A leg cuff of a powered exoskeleton stands off from the link that drives it. This spacer carries the cuff's force into the link.

- The link is a channel, 30 mm wide inside, with legs 15 mm high. The spacer stands on its floor.
- The cuff's flat back lies 22 mm above that floor.
- Two M5 screws, 20 mm apart along the link, pass from the cuff through the spacer and the channel's floor.
- Other fastenings begin 18.8 mm from the spacer's middle, up and down the link.
- Worst load: 618 N fore and aft, across the link, acting 64 mm beyond the cuff's back and 20 mm up the link from the spacer's middle.
- It must not rock. Sweat and light rain reach it.
- Four are used in each product, 400 a year.

The force acts 86 mm above the channel's floor, so it tips the spacer with 618 × 86 = 53 N m about the link. Width across the link resists that. The block is 22 mm wide and 32 mm long, which leaves 4 mm to each leg of the channel and 2.8 mm to the nearest fastening.

With the edge as pivot, 11 mm from the screws, each M5 screw sees 53,000/11/2 = 2.4 kN, which a class 8.8 screw carries. The 20 mm offset adds a twist, so up to 618/2 + 618 × 20/20 = 930 N act across one screw. If the block alone took the bending, its section through the holes would see 53,000/(21 × 22²/6) = 31 MPa. 6061 is ample.

It is milled from both sides, so that the two 22 mm faces come out parallel, then tumbled and anodised against sweat. The holes are plain, 5.5 mm, and the corners have a 3 mm radius.

The part in CadQuery (millimetres):

```python
"""Cuff block, drawn upside down: it stands on the channel's floor at z = 6, and the cuff's back lies at z = -16. x runs along the link."""

import cadquery as cq

CHANNEL_WALL = 4
CHANNEL_Z1 = 10
WEB_Z = CHANNEL_Z1 - CHANNEL_WALL
PITCH = 20
CUFF_Z = -16
BLOCK_L, BLOCK_W = 32, 22
CLEAR = {3: 3.4, 4: 4.5, 5: 5.5, 6: 6.6}


def pair(x, pitch=PITCH):
    return [(x - pitch / 2, 0), (x + pitch / 2, 0)]


def make_cuff_block():
    return (
        cq.Workplane("XY", origin=(0, 0, CUFF_Z))
        .rect(BLOCK_L, BLOCK_W)
        .extrude(WEB_Z - CUFF_Z)
        .edges("|Z")
        .fillet(3)
        .faces(">Z")
        .workplane(origin=(0, 0, WEB_Z))
        .pushPoints(pair(0))
        .hole(CLEAR[5])
    )


result = make_cuff_block()
```
